Oil mist and dust must stay out of the cable cap on a motor's side, both under its rim and round the lead. The motor's surface can reach about 100 °C. Datum is the flat that the cap is screwed to, with x along the motor from the rear pair of screws.

The cap's rim runs from x = -6.5 to 25.6, is 18.8 mm wide with 2.5 mm corners, and its walls are 1.6 mm thick. Metal sleeves, 4 mm across, hold it exactly 1.2 mm off the motor. They stand at x = 0 and 27, 12.5 mm either side of centre, in ears 7 mm wide. A joint in the motor's body crosses underneath at x = 3.

The lead is 6 mm across and leaves forward, its axis 4.4 mm up. The cap arches over it at a radius of 4.8 mm, with flanks that open by 5° a side, as far as x = 30.5. Wires and an earth screw need the middle clear. 30,000 a year.

The leak to fear is where a flat gasket would meet a separate cable bush. I mould both in one piece, so that corner doesn't exist. NBR resists the oil; 100 °C is near its limit for long service, so ageing has to be tested.

The flat part is 1.5 mm thick. The sleeves close it to 1.2 mm, a squeeze of a fifth that can't be overtightened. It follows the rim and the ears, with a band 1.9 mm wide under the 1.6 mm walls, and leaves the middle open.

The bush stands on its front end, 6.2 mm long. Its arch has a radius of 5.2 mm under the cap's 4.8, and its bore is 5.6 mm for a 6 mm lead. At the lead's sides the rubber between them goes from 2.4 to 1.8 mm, a quarter. Under the lead it is only 1.6 mm thick, and with the axis 4.4 mm up it would close to 1.4 mm, just an eighth. But the lead can sink: above and below it, 4 mm of rubber share 3.2 mm of room, so about 0.12 mm lower both are squeezed by a fifth. The leaning flanks turn the cap's downward pull into pressure on the sides as well.

A loose pin in the mould forms the bore.

CAD program (FreeCAD, mm):

```python
"""Cap gasket. Gasket and cable bush in one, drawn as moulded: the cap squeezes the flat by a fifth, and the bush by a quarter at the lead's sides and a fifth above and below it."""

import math
import FreeCAD as App
import Part
from FreeCAD import Vector

CAP_REAR = -6.5
CAP_FRONT = 25.6
CAP_W = 18.8
CAP_CORNER_R = 2.5
CAP_SCREW_X = 27
CAP_SCREW_Y = 12.5
CAP_EAR_D = 7
CAP_HOLES = [(x, side * CAP_SCREW_Y) for x in (0, CAP_SCREW_X) for side in (-1, 1)]
SLEEVE_D = 4
GASKET_T = 1.5
GASKET_W = 1.9
LEAD_H, SNOUT_R, SNOUT_DRAFT, SNOUT_END = 4.4, 4.8, 5, CAP_SCREW_X + CAP_EAR_D / 2
BUSH_FROM, BUSH_SQUEEZE, BUSH_BORE = 24.3, 0.4, 5.6


def tan(degrees):
    return math.tan(math.radians(degrees))


def polar(r, degrees):
    return r * math.cos(math.radians(degrees)), r * math.sin(math.radians(degrees))


def rounded_plate(rear, front, width, r):
    plate = Part.makeBox(front - rear, width, GASKET_T, Vector(rear, -width / 2, 0))
    upright = [e for e in plate.Edges if e.BoundBox.ZLength > GASKET_T / 2]
    return plate.makeFillet(r, upright)


def cap_ears():
    r = CAP_EAR_D / 2
    ears = []
    for x in (0, CAP_SCREW_X):
        a = Vector(x + r, CAP_SCREW_Y, 0)
        b = Vector(x - r, CAP_SCREW_Y, 0)
        c = Vector(x - r, -CAP_SCREW_Y, 0)
        d = Vector(x + r, -CAP_SCREW_Y, 0)
        slot = Part.Wire([
            Part.Arc(a, Vector(x, CAP_SCREW_Y + r, 0), b).toShape(),
            Part.LineSegment(b, c).toShape(),
            Part.Arc(c, Vector(x, -CAP_SCREW_Y - r, 0), d).toShape(),
            Part.LineSegment(d, a).toShape(),
        ])
        ears.append(Part.Face(slot).extrude(Vector(0, 0, GASKET_T)))
    return ears


def snout(r, start, end):
    """An arch over the power lead, whose flanks lean so that the cap wedges down on the bush."""
    y, z = polar(r, SNOUT_DRAFT)
    foot = y + (LEAD_H + z) * tan(SNOUT_DRAFT)
    right = Vector(start, y, LEAD_H + z)
    left = Vector(start, -y, LEAD_H + z)
    flanks = Part.makePolygon([right, Vector(start, foot, 0), Vector(start, -foot, 0), left])
    top = Part.Arc(left, Vector(start, 0, LEAD_H + r), right).toShape()
    arch = Part.Wire(flanks.Edges + [top])
    return Part.Face(arch).extrude(Vector(end - start, 0, 0))


gasket = rounded_plate(CAP_REAR, CAP_FRONT, CAP_W, CAP_CORNER_R).multiFuse(cap_ears()).removeSplitter()
gasket = gasket.cut(rounded_plate(CAP_REAR + GASKET_W, BUSH_FROM, CAP_W - 2 * GASKET_W, 1))
for x, y in CAP_HOLES:
    gasket = gasket.cut(Part.makeCylinder(SLEEVE_D / 2, GASKET_T + 2, Vector(x, y, -1)))

gasket = gasket.fuse(snout(SNOUT_R + BUSH_SQUEEZE, BUSH_FROM, SNOUT_END)).removeSplitter()
bore = Part.makeCylinder(BUSH_BORE / 2, SNOUT_END - BUSH_FROM + 2, Vector(BUSH_FROM - 1, 0, LEAD_H), Vector(1, 0, 0))
gasket = gasket.cut(bore)

result = gasket
Part.show(result)
```
